Design the sliding bar that carries a cutting torch out to the side of its carriage.

It runs in a sleeve 185 mm long with square guides, 18.1 mm with corners of 2 mm radius, at both ends; the right-hand guide is 28 mm long. Travel is 251 mm. Fully in, the torch bracket stops 2 mm from the sleeve's left end; fully out, the bar must still sit in the right-hand guide. An M5 stop screw enters from the rear at mid height, 13 mm from the sleeve's right end.

The bracket has a 15 mm socket, 21.5 mm deep, butts on the bar's shoulder, and is held by a vertical M5 bolt 12 mm from it. It should fit either end. A rack, 10 wide and 5 high, goes on the front with its tooth tips 8.75 mm from the bar's axis, held by M3 screws 5 mm from its ends.

The torch puts 25 N at 97 mm beyond the shoulder. Spatter and dust; 600 a year.

Travel and sleeve fix the length. With 251 mm of stroke, 185 mm of sleeve and 2 mm at the bracket, a 435 mm square still fills 25 mm of the right-hand guide when fully out.

Drawn C45 square bar needs no work on its sliding faces beyond chrome plating, which keeps rust off and lets spatter be wiped away. Each end is turned to a 14.96 mm spigot, 21 mm long and cross drilled 5.1 mm, so the bracket fits both.

The rack lies in a groove 10.1 mm wide, its floor 3.75 mm from the axis. The groove runs out at the right end and stops 5 mm past the left shoulder, short of the bolt hole. At that hole the stress is 25 × 85 / 159 = 13 MPa; at the hole in the right spigot, which the groove crosses, it is about 17, still small for this steel.

A closed slot in the rear face, 256 mm long and 5.4 mm wide, gives the 5 mm stop screw its 251 mm.

The model, in CadQuery:

```python
"""Cross bar, its axis along x, with the front at -y and up at +z.

x = 0 lies 47 mm in from the sleeve's left end; the bar is drawn 91 mm short of fully in.
"""

import cadquery as cq

POINT = 0.3  # length of a 118 degree drill's point, in diameters

BAR_W = 18
BAR_R = 2
BAR_X = (-140, 295)
BAR_SPIGOT_D = 14.96
BAR_SPIGOT_L = 21
BAR_ENDS = (BAR_X[0] - BAR_SPIGOT_L, BAR_X[1] + BAR_SPIGOT_L)
BAR_EDGE = 0.8  # lead-in chamfer at the ends
FEED_OUT, FEED_IN = 160, 91  # out until the square ends 3 mm inside the sleeve's right end; in until the bracket is 2 mm from its left end
FEED_MODULE, FEED_TEETH = 1.25, 16
FEED_Y = -17.5
FEED_RACK_W = 10
FEED_RACK_H = 5
FEED_RACK_X = (-139, 294)
FEED_PITCH_Y = FEED_Y + FEED_MODULE * FEED_TEETH / 2
FEED_TIP_Y = FEED_PITCH_Y - FEED_MODULE
RACK_BED_Y, RACK_GROOVE_W = FEED_TIP_Y + FEED_RACK_H, FEED_RACK_W + 0.1
FEED_RACK_SCREWS = (FEED_RACK_X[0] + 5, FEED_RACK_X[1] - 5)
STOP_X, STOP_SLOT_W, STOP_SLOT_DEPTH = 125, 5.4, 2.5
STOP_SLOT_X = (STOP_X - FEED_IN - 2.5, STOP_X + FEED_OUT + 2.5)
BRACKET_BOLT_OUT = 12  # from the shoulder of either spigot: the bracket fits both ends of the bar
BRACKET_BOLT_X = BAR_X[0] - BRACKET_BOLT_OUT
BRACKET_BOLT_HOLE_D = 5.1
BAR_SHOULDER_D, BAR_OVER_CORNERS, BAR_CHAMFER = 17, 24.5, 2  # a turned chamfer breaks the square's ends
TAP_D, TAP_DEPTH = 3, 6.5  # threads are plain, at the major diameter
PILOT_D, PILOT_DEPTH = 2.5, 7.5

# the square bar, turned down to a spigot at each end
spigots = (
    cq.Workplane("XY")
    .polyline([
        (BAR_ENDS[0], 0),
        (BAR_ENDS[0], BAR_SPIGOT_D / 2 - BAR_EDGE),
        (BAR_ENDS[0] + BAR_EDGE, BAR_SPIGOT_D / 2),
        (BAR_X[0], BAR_SPIGOT_D / 2),
        (BAR_X[0], BAR_SHOULDER_D / 2),
        (BAR_X[0] + BAR_CHAMFER, BAR_OVER_CORNERS / 2),
        (BAR_X[1] - BAR_CHAMFER, BAR_OVER_CORNERS / 2),
        (BAR_X[1], BAR_SHOULDER_D / 2),
        (BAR_X[1], BAR_SPIGOT_D / 2),
        (BAR_ENDS[1] - BAR_EDGE, BAR_SPIGOT_D / 2),
        (BAR_ENDS[1], BAR_SPIGOT_D / 2 - BAR_EDGE),
        (BAR_ENDS[1], 0),
    ])
    .close()
    .revolve(360, (0, 0, 0), (1, 0, 0))
)
bar = (
    cq.Workplane("XY")
    .box(2 * BAR_ENDS[1], BAR_W, BAR_W)
    .edges("|X")
    .fillet(BAR_R)
    .intersect(spigots)
)

# It runs out at the right end, and stops short of the bracket's bolt.
rack_groove = (
    cq.Workplane("XZ", origin=(0, RACK_BED_Y, 0))
    .center((BAR_X[0] + BAR_ENDS[1]) / 2, 0)
    .slot2D(BAR_ENDS[1] - BAR_X[0] + RACK_GROOVE_W, RACK_GROOVE_W)
    .extrude(BAR_W)
)
stop_slot = (
    cq.Workplane("XZ", origin=(0, BAR_W / 2, 0))
    .center(sum(STOP_SLOT_X) / 2, 0)
    .slot2D(STOP_SLOT_X[1] - STOP_SLOT_X[0], STOP_SLOT_W)
    .extrude(STOP_SLOT_DEPTH)
)
bar = bar.cut(rack_groove).cut(stop_slot)

# tapped holes for the rack's screws
tap = (
    cq.Workplane("XY")
    .polyline([
        (0, 0),
        (TAP_D / 2, 0),
        (TAP_D / 2, TAP_DEPTH),
        (PILOT_D / 2, TAP_DEPTH),
        (PILOT_D / 2, PILOT_DEPTH),
        (0, PILOT_DEPTH + POINT * PILOT_D),
    ])
    .close()
    .revolve(360, (0, 0, 0), (0, 1, 0))
)
for x in FEED_RACK_SCREWS:
    bar = bar.cut(tap.translate((x, RACK_BED_Y, 0)))

# bolt holes through the spigots
bolt_holes = (
    cq.Workplane("XY")
    .pushPoints([(BRACKET_BOLT_X, 0), (BAR_X[1] + BRACKET_BOLT_OUT, 0)])
    .circle(BRACKET_BOLT_HOLE_D / 2)
    .extrude(BAR_W, both=True)
)

result = bar.cut(bolt_holes)
```
